The left column of a filling machine has an aluminium core that needs a wipeable skin on its front, outer side and rear. Datum: the foot of the core's inner face, at mid-depth of the column; x points outward.

The core is 28.5 wide and 457.5 high. Its front lies 53.5 ahead of the datum and its rear 52.9 behind, and its outer edges are chamfered by 2. The skin's front has to lie 55 ahead, flush with the beam, because two covers are screwed on over it.

Threads in the core, as (x, height):
- front, M4: (20, 30), (19, 393), (19, 423)
- front, M5: (11, 253), (11, 337)
- rear, M4: (8, 30), (8, 400)

A fence stands 34 out from the inner face. The skin goes on from outside, after the column has been bolted down and before the fence is fitted. 200 a year.

Three faces and a wet, wiped surface call for one U of 304 sheet, laser-cut, bent twice and brushed. From the core's front at 53.5 to the flush plane at 55 there is room for 1.5 mm, so that is the thickness.

The U is 110 deep and 30 wide outside. Inside it measures 107 against a core of 106.4. The 0.6 lets it slide on from outside and takes up the error of both bends. I put all of it at the rear: the front flange carries the covers, so it must bear on the core. The two rear screws sit 8 from the free edge, where the flange springs shut most easily.

The inside bend radius of 1.5 clears the core's 2 mm chamfers. All holes are 1 mm over their screws, 5 for M4 and 6 for M5, because their places depend on the bends.

The model, in build123d:

```python
"""Left cladding. Origin: at the foot of the core's inner face, at mid-depth; outward is -x here, and the front is -y."""

from functools import cache
from build123d import *

SHEET, BEND_R = 1.5, 1.5
DECK_Z = 220
COLUMN_X = 230
COLUMN_W = 30
COLUMN_D = 110
COLUMN_H = 459
CORE_H = COLUMN_H - SHEET
CLAD_SCREW = (20, 30)
CLAD_HOLES = {4: 5, 5: 6}
CLAD_REAR = [(8, z) for z in (30, 400)]  # near the rear flange's free edge, which about 130 N spring onto the core
BEAM_Z = 628
LID_SCREW_X = 15
X_COVER_SCREW = 249
PUMP_COVER_SCREWS = [(x, z) for x in (-241, 241) for z in (473, 557)]
PY = (0, 1, 0)
NY = (0, -1, 0)
SIDES = (-1, 1)


def on(way, points):
    """Places at the points, their z toward way."""
    return [Plane(origin=point, z_dir=way).location for point in points]


def outline(points, radius=0):
    """A sketch through the points, its corners rounded."""
    turn = sum(a[0] * b[1] - a[1] * b[0] for a, b in zip(points, [*points[1:], points[0]]))
    with BuildSketch() as sketch:
        Polygon(*(points if turn > 0 else points[::-1]), align=None)
        if radius:
            fillet(sketch.vertices(), radius)
    return sketch.sketch


def beside(points, distance):
    """The line that runs at a distance on the left of a polyline."""
    ways = [(Vector(b) - Vector(a)).normalized() for a, b in zip(points, points[1:])]
    lefts = [Vector(-way.Y, way.X) for way in (ways[0], *ways, ways[-1])]
    moved = [Vector(p) + (a + b) * (distance / (1 + a.dot(b))) for p, a, b in zip(points, lefts, lefts[1:])]
    return [(p.X, p.Y) for p in moved]


def strip(points, thickness=SHEET, radius=BEND_R):
    """The section of a bent sheet whose metal lies on the left of the polyline."""
    other = beside(points, thickness)
    with BuildSketch() as sketch:
        Polygon(*points, *other[::-1], align=None)
        for a, b, c, twin in zip(points, points[1:], points[2:], other[1:]):
            left = (b[0] - a[0]) * (c[1] - b[1]) > (b[1] - a[1]) * (c[0] - b[0])
            for corner, outer in ((b, left), (twin, not left)):
                fillet(sketch.vertices().sort_by_distance((*corner, 0))[0], radius + thickness * outer)
    return sketch.sketch


@cache
def turned(*profile):
    """A body about z from its (radius, z) outline."""
    with BuildPart() as body:
        revolve(Plane.XZ * outline(profile), Axis.Z)
    return body.part


def hole(way, points, *steps):
    """Holes whose mouths look toward way; steps: (diameter, depth) from the mouth inward."""
    profile = [(0, 0), *((d / 2, -depth) for d, depth in steps)]
    with Locations(*on(way, points)):
        add(turned(*profile, *([(0, profile[-1][1])] if profile[-1][0] else [])), mode=Mode.SUBTRACT)


def drill(way, points, d, depth):
    hole(way, points, (d, 0), (d, depth))


CLAD_FRONT = {4: [CLAD_SCREW] + [(X_COVER_SCREW - COLUMN_X, BEAM_Z + s * LID_SCREW_X - DECK_Z) for s in SIDES],
              5: [(x - COLUMN_X, z - DECK_Z) for x, z in PUMP_COVER_SCREWS if x > 0]}


def make_right_cladding():
    half = COLUMN_D / 2
    with BuildPart() as cladding:
        extrude(strip([(0, -half), (COLUMN_W, -half), (COLUMN_W, half), (0, half)]), CORE_H)
        for m in (4, 5):
            drill(NY, [(x, -half, z) for x, z in CLAD_FRONT[m]], CLAD_HOLES[m], SHEET)
        drill(PY, [(x, half, z) for x, z in CLAD_REAR], CLAD_HOLES[4], SHEET)
    return cladding.part


with BuildPart() as cladding:
    mirror(make_right_cladding(), about=Plane.YZ)

result = cladding.part
```
